Under a mower's deck a V-belt runs from the engine to a generator, just above the blades. Grass and stones must not reach it.

Datum: the engine shaft's axis at the deck's flat underside; forward is positive.

- Pulleys: 114 mm across at 0, and 70 mm at -220, which moves 15 mm either way. Moving parts reach 31 mm down.
- Engine bolts: at 102 on the centre line, and at -51, 88 mm to each side. They may be enclosed.
- A rotating hub of 40 mm passes straight down at 0. From 70 mm down it widens to a 78 mm flange, which carries the blades' bar.
- Fixing: M6 bolts from above, 122.5 mm to each side, at -265, -180 and 90.
- Room: from -300 to 135 lengthwise, 140 mm to each side, 60 mm down.
- No hand reaches the underside of the fixing points once it is fitted.
- 600 a year.

A tray closes the belt in from below and all round, but for slits of 0.5 mm above its end walls and round the hub. I fold it from one laser-cut sheet of DC01, which bends well; 1.5 mm stands up to stones without much weight.

It is 42 mm deep, so its floor passes about 10 mm below the lowest moving part. At 220 mm wide and 418 long it takes in both pulleys, the generator's travel and the engine bolts.

Two side flanges, 24 mm wide, lie against the deck. Their six 8.7 mm holes take pressed-in M6 nuts, because the bolts come from above and nobody can hold a loose nut below. The end walls stop 0.5 mm short of the deck, so the flanges seat first.

The hub passes through a 46 mm hole with 3 mm all round. The tray can thus only come off after the hub.

Bare, the folded sheet would let in grass and grit: its four corners stand open by 3.5 mm, and the ring round the hub by 3 mm. So polyurethane seam sealant fills each corner after painting, from the floor to the top of the end wall, and stays clear of the flanges' seat. A rubber ring, 2 mm thick and 70 mm across with a 41 mm hole, is glued on top of the floor round the hub and leaves 0.5 mm. Where it sits off centre, the hub wears it free. Water drains past the hub once it stands as high as the ring.

CAD program (FreeCAD, mm):

```python
"""Belt cover. y is forward, z up from the floor's underside; the deck's underside is at z = TRAY_H, the engine shaft's axis at y = SPINDLE_Y."""

import FreeCAD as App
import Part
from FreeCAD import Vector
from math import atan2, cos, degrees, dist, radians, sin, tan

SIDES = (1, -1)  # right, left
T_COVER = 1.5
CLINCH_HOLE = {4: 5.4, 5: 6.4, 6: 8.7}
SPINDLE_Y = 20
TRAY_X, TRAY_REAR, TRAY_FRONT, TRAY_H, TRAY_FLANGE = 110, -278, 140, 42, 24  # belt cover
TRAY_BOLTS = [(s * (TRAY_X + 12.5), y) for y in (-245, -160, 110) for s in SIDES]
HUB_D = 40


def polar(r, angle, about=(0, 0)):
    return about[0] + r * cos(radians(angle)), about[1] + r * sin(radians(angle))


def heading(a, b):
    return degrees(atan2(b[1] - a[1], b[0] - a[0]))


def turn_at(a, b, c):
    """Degrees by which the way a-b-c turns left at b."""
    return (heading(b, c) - heading(a, b) + 180) % 360 - 180


def closed(arcs):
    """A face from corners (point,) and arcs (start, middle, end), with straight lines between."""
    edges = []
    for here, after in zip(arcs, arcs[1:] + arcs[:1]):
        if len(here) == 3:
            edges.append(Part.Arc(*[Vector(*p) for p in here]).toShape())
        if dist(here[-1], after[0]) > 1e-6:
            edges.append(Part.LineSegment(Vector(*here[-1]), Vector(*after[0])).toShape())
    return Part.Face(Part.Wire(edges))


def outline(points):
    """A polygon; a third number rounds that corner."""
    arcs = []
    for a, b, c in zip(points[-1:] + points[:-1], points, points[1:] + points[:1]):
        if len(b) == 2:
            arcs.append((b,))
            continue
        turn, way = turn_at(a, b, c), heading(a, b)
        left = 90 if turn > 0 else -90
        start = polar(-b[2] * tan(radians(abs(turn) / 2)), way, b)
        centre = polar(b[2], way + left, start)
        arcs.append((start, polar(b[2], way - left + turn / 2, centre), polar(b[2], way - left + turn, centre)))
    return closed(arcs)


def beside(points, gap):
    """An open line, moved to its left by gap."""
    ways = [heading(a, b) for a, b in zip(points, points[1:])]
    turns = [0] + [turn_at(*points[k:k + 3]) for k in range(len(points) - 2)] + [0]
    return [polar(gap / cos(radians(t / 2)), w + 90 + t / 2, p) for p, w, t in zip(points, ways[:1] + ways, turns)]


def strip(points, t):
    """The section of a bent sheet that lies left of the line. Inside radii are t."""
    near, far = list(points), beside(points, t)
    for k in range(1, len(points) - 1):
        left = turn_at(*points[k - 1:k + 2]) > 0
        near[k], far[k] = (*near[k], t + t * left), (*far[k], t + t * (not left))
    return outline(near + far[::-1])


def holes(d, places, depth):
    """Cylinders for round holes, from the floor's underside up."""
    return [Part.makeCylinder(d / 2, depth, Vector(*p)) for p in places]


fold, edge = 2 * T_COVER, TRAY_X + TRAY_FLANGE

hat = strip([(-edge, TRAY_H - T_COVER), (-TRAY_X, TRAY_H - T_COVER), (-TRAY_X, 0), (TRAY_X, 0), (TRAY_X, TRAY_H - T_COVER), (edge, TRAY_H - T_COVER)], T_COVER)
hat.Placement = App.Placement(Vector(0, TRAY_REAR + fold + 1, 0), App.Rotation(Vector(1, 0, 0), 90))  # section in XZ
tray = hat.extrude(Vector(0, TRAY_FRONT - TRAY_REAR - 2 * fold - 2, 0))

ends = strip([(TRAY_REAR, TRAY_H - 0.5), (TRAY_REAR, 0), (TRAY_FRONT, 0), (TRAY_FRONT, TRAY_H - 0.5)], T_COVER)
ends.Placement = App.Placement(Vector(-(TRAY_X - fold - 1), 0, 0), App.Rotation(Vector(1, 1, 1), 120))  # section in YZ
tray = tray.fuse(ends.extrude(Vector(2 * (TRAY_X - fold - 1), 0, 0))).removeSplitter()  # seam sealant fills the four open corners after painting

tray = tray.cut(holes(HUB_D + 6, [(0, SPINDLE_Y)], T_COVER))  # a rubber ring 41 x 70 x 2, glued on the floor, narrows it
tray = tray.cut(holes(CLINCH_HOLE[6], TRAY_BOLTS, TRAY_H))

result = tray
Part.show(result)
```
